Each side of our rover has a rocker made of two cheek plates, 40 mm apart, that turn about a common pivot. We need the piece that sits between them and reaches up to a link. Datum: the pivot axis and the mid-plane between the cheeks.

The cheeks have 5.5 mm holes at (±24, ±24) and end 33 mm above the pivot. The link's ball takes an M8 bolt 142 mm above the pivot, and its centre is 26 mm inboard of the mid-plane. The link pushes fore and aft with up to 200 N, and pulls upward with as much when two people lift the rover by its two links; allow double for knocks.

Three sleeved motor cables pass through along the pivot axis. So must a ring of screw heads 50.5 mm across and a grommet flange of 51.8. Two legs end near the pivot: one 38 mm aft, sloping down 6.5°, one 50 mm forward, sloping down 39°. Eighty a year, for outdoor use.

One milled piece of 6061-T6 does both jobs, spacer and lever, so no joint can work loose between them.

The lower part is a block 66 mm wide and 40 mm thick, which sets the cheeks apart and stays clear of both legs. A 52 mm bore passes the grommet's flange and the screw heads. Four M5 holes are tapped 13 mm deep from each face to take the cheeks' screws.

Above the cheeks the lever narrows to a 10 mm radius at the tip, and its thickness falls from 40 to 16 mm. An 8.2 mm hole there takes the link's bolt.

Strength isn't critical. 400 N × 102 mm bends it with about 4 MPa, and 400 N × 26 mm twists it with up to about 15. Lifting pulls it with 400 N and bends it sideways with 400 N × 26 mm, which makes at most about 23 MPa, across the tip's hole. So I mill two pockets from each side and leave 6 mm rims and a 6 mm web, which saves mass. Their 4.5 mm corner radii let an 8 mm cutter reach the bottom, 16 mm down at the deepest.

The model, in build123d:

```python
"""Crank. The rocker's centre block and the tapered lever that rises from it; z = 0 is its middle plane."""

from build123d import *

CRANK = 142
LEG_W = 40
CRANK_BLOCK, CRANK_SCREW, CRANK_BORE, CRANK_CORNER = 33, 24, 52, 6
CRANK_ROOT, CRANK_TIP_R, CRANK_TIP_T, CRANK_TAPER_TO = 29, 10, 16, 128
CRANK_POCKETS, CRANK_RIM, CRANK_WEB, CRANK_POCKET_R = ((40, 73), (82, 116)), 6, 6, 4.5
SPACER_BORE = 8.2
Z = Vector(0, 0, 1)


def corners(x, y):
    return [(i * x, j * y) for i in (1, -1) for j in (1, -1)]


CRANK_HOLES = corners(CRANK_SCREW, CRANK_SCREW)
CRANK_TAPPED = 13


def crank_half_width(height):
    return CRANK_ROOT + (CRANK_TIP_R - CRANK_ROOT) * (height - CRANK_BLOCK) / (CRANK - CRANK_BLOCK)


def crank_outline():
    b = CRANK_BLOCK
    with BuildSketch() as outline:
        with BuildLine():
            Polyline((-CRANK_TIP_R, CRANK), (-CRANK_ROOT, b), (-b, b - 4), (-b, -b), (b, -b), (b, b - 4), (CRANK_ROOT, b), (CRANK_TIP_R, CRANK))
            ThreePointArc((CRANK_TIP_R, CRANK), (0, CRANK + CRANK_TIP_R), (-CRANK_TIP_R, CRANK))
        make_face()
        fillet(outline.vertices().group_by(Axis.Y)[0], CRANK_CORNER)
        fillet([v for v in outline.vertices() if abs(v.Y - b) < 0.01], 9)
    return outline.sketch


def crank_pockets():
    with BuildSketch() as pockets:
        for low, high in CRANK_POCKETS:
            a, b = crank_half_width(low) - CRANK_RIM, crank_half_width(high) - CRANK_RIM
            Polygon((-a, low), (a, low), (b, high), (-b, high), align=None)
        fillet(pockets.vertices(), CRANK_POCKET_R)
    return pockets.sketch


outline, pockets = crank_outline(), crank_pockets()
with BuildPart() as crank:
    extrude(outline, amount=LEG_W / 2, both=True)
    for s in (1, -1):
        with BuildSketch(Plane.YZ):
            Polygon((CRANK_BLOCK, s * LEG_W / 2), (CRANK_TAPER_TO, s * CRANK_TIP_T / 2), (2 * CRANK, s * CRANK_TIP_T / 2), (2 * CRANK, s * LEG_W / 2), align=None)
        extrude(amount=2 * CRANK_BLOCK, both=True, mode=Mode.SUBTRACT)
        extrude(Pos(0, 0, s * CRANK_WEB / 2) * pockets, amount=LEG_W, dir=(0, 0, s), mode=Mode.SUBTRACT)
        with Locations(*[Plane((x, y, s * LEG_W / 2), z_dir=Z * s) for x, y in CRANK_HOLES]):
            Hole(5 / 2, CRANK_TAPPED)  # M5
    Hole(CRANK_BORE / 2)
    with Locations((0, CRANK)):
        Hole(SPACER_BORE / 2)

result = crank.part
```
